- Job: one link of a small robot's track. 26 of them, joined by pins, run round two wheels.
- Pins: steel, 2 mm diameter, 26 mm long, 18.59 mm apart. Each must stay put by itself.
- Wheel, measured from its axis and middle plane:
  - pins run on a radius of 31.5 mm
  - the middle 7 mm has 84 grooves, 1.3 mm deep, on a radius of 26.5; these drive, 8 to a link
  - on each side of it stand gear teeth, 3.5 mm wide, out to a radius of 28.7; these don't fit the link's pitch and must run free
  - the wheel is 14 mm wide in all
- Pull: 11 N at most. The robot weighs 1.55 kg.
- Ground: tables and smooth classroom floors, which it must grip and not scratch.
- Needed: 104,000 a year.

The link must grip a smooth floor and hold a pin, so it is moulded in TPU, which is soft enough for the one and tough enough for the other.

Three knuckles at one end hold the pin in a 1.9 mm hole. Two at the other end turn on the next pin in a 2.2 mm hole. That hole is set back by 0.1 mm, so a pulled track keeps its pitch. Gaps between knuckles have 0.25 mm of play.

Inside, a 6 mm wide rack of seven teeth enters the wheel's grooves. Its outer flanks drive, and the inner ones are eased so that the link can swing on and off. Beside the rack two channels, cut to a radius of 29 mm, clear the gear teeth by 0.3.

Two lugs, 6.4 mm high, stand 0.6 mm from the wheel's sides and keep the track on. Three low domes form the tread. The mould needs a slide from each side for the pin holes.

CAD program (CadQuery, mm):

```python
"""Track link. Three knuckles at y = 0 grip the pin, two at the other end turn on the next; the tread is +z."""

import math
import cadquery as cq

MODULE = 1
GEAR_TEETH = 56
PULLEY_TEETH = 84
WHEELBASE, RUN_LINKS, WRAP_LINKS, GROOVES_PER_LINK = 144, 8, 5, 8
LINK_W, LINK_R, KNUCKLES, KNUCKLE_PLAY = 26, 2.8, (3.2, 8.3), 0.25
LINK_HOLE_D, LINK_HOLE_Y, STUD_X, STUD_Y, STUD_D, STUD_H = 3.6, 6, 9.8, (2.8, 11.8), 4.6, 1.2
LUG_X, LUG_BASE, LUG_TIP, LUG_H = 10, (4.8, 6.8), (1.8, 1.6), 6.4
RACK_W, CHANNEL_W = 6.2, 4.2
RACK = [(0.17, 4.85), (0.7, 3.62), (1.28, 3.62), (1.93, 4.85), (2.25, 4.85), (2.68, 3.75), (3.26, 3.75), (4.02, 4.85), (4.27, 4.85), (4.65, 4), (5.15, 4), (5.8, 4.6), (6.1, 4.6), (6.15, LINK_R)]
PIN_D = 2
PIN_TIGHT = 1.9
PIN_FREE = 2.2
LINK_ANGLE = 360 * GROOVES_PER_LINK / PULLEY_TEETH  # what one link takes of a wheel
WRAP = WRAP_LINKS * LINK_ANGLE / 2
PIN_R = WHEELBASE / (2 * RUN_LINKS * math.sin(math.radians(LINK_ANGLE / 2)) - 2 * math.cos(math.radians(WRAP)))
LINK_PITCH = 2 * PIN_R * math.sin(math.radians(LINK_ANGLE / 2))  # 18.6
PIN_HOLES = ((0, PIN_TIGHT), (LINK_PITCH - (PIN_FREE - PIN_D) / 2, PIN_FREE))  # the free hole is set back by its play, so the pulled track has no slack
LINK_MID_R = PIN_R * math.cos(math.radians(LINK_ANGLE / 2))


def mirrored(points):
    """Half an outline and its image across the second axis."""
    return [*points, *[(-u, v) for u, v in reversed(points)]]


def tapered(low, low_z, high, high_z, corner, at=(0, 0)):
    """A block with round corners between two rectangles."""
    sections = [
        cq.Sketch().rect(*size).vertices().fillet(corner).moved(cq.Location((*at, z)))
        for size, z in ((low, low_z), (high, high_z))
    ]
    return cq.Workplane("XY").placeSketch(*sections).loft(ruled=True)


inner, outer, mid = *KNUCKLES, LINK_PITCH / 2
reach = LINK_R + 0.3
part = (
    cq.Workplane("YZ")
    .center(mid, 0)
    .slot2D(LINK_PITCH + 2 * LINK_R, 2 * LINK_R)
    .extrude(LINK_W / 2, both=True)
)
part = part.cut(
    cq.Workplane("XY")
    .rarray(inner + outer, 1, 2, 1)
    .box(outer - inner + KNUCKLE_PLAY, 2 * reach, 2 * reach)
)
part = part.cut(
    cq.Workplane("XY", origin=(0, LINK_PITCH, 0))
    .box(2 * inner + KNUCKLE_PLAY, 2 * reach, 2 * reach)
)
part = part.cut(
    cq.Workplane("XY", origin=(0, LINK_PITCH, 0))
    .rarray(2 * outer + LINK_W, 1, 2, 1)
    .box(LINK_W + KNUCKLE_PLAY, 2 * reach, 2 * reach)
)

# The rack runs in the wheel's pulleys, 8 grooves to a link. That is 5 1/3 gear teeth, so these can't drive, and run free in two channels
for s in (-1, 1):
    part = part.cut(
        cq.Workplane("YZ", origin=(s * (RACK_W + CHANNEL_W) / 2, mid, -LINK_MID_R))
        .circle(MODULE * (GEAR_TEETH / 2 + 1))
        .extrude(CHANNEL_W / 2, both=True)
    )
part = part.union(
    cq.Workplane("YZ")
    .polyline([(mid + y, -depth) for y, depth in mirrored(RACK)])
    .close()
    .extrude(RACK_W / 2 - 0.1, both=True)
)
for side in (-1, 1):
    part = part.union(tapered(LUG_TIP, -LINK_R - LUG_H, LUG_BASE, -LINK_R, 0.5, (side * LUG_X, STUD_Y[1])))

dome_r = ((STUD_D / 2) ** 2 + STUD_H**2) / (2 * STUD_H)
half_angle = math.asin(STUD_D / 2 / dome_r) / 2
dome = (
    cq.Workplane("XZ")
    .moveTo(0, LINK_R + STUD_H)
    .threePointArc(
        (dome_r * math.sin(half_angle), LINK_R + STUD_H - dome_r * (1 - math.cos(half_angle))),
        (STUD_D / 2, LINK_R),
    )
    .lineTo(0, LINK_R)
    .close()
    .revolve(360, (0, 0, 0), (0, 1, 0))
)
for x, y in ((0, STUD_Y[0]), (-STUD_X, STUD_Y[1]), (STUD_X, STUD_Y[1])):
    part = part.union(dome.translate((x, y, 0)))

part = part.cut(
    cq.Workplane("XY")
    .pushPoints([(-STUD_X, LINK_HOLE_Y), (STUD_X, LINK_HOLE_Y)])
    .circle(LINK_HOLE_D / 2)
    .extrude(2 * reach, both=True)
)
for y, d in PIN_HOLES:
    part = part.cut(cq.Workplane("YZ").center(y, 0).circle(d / 2).extrude(LINK_W / 2, both=True))

result = part
```
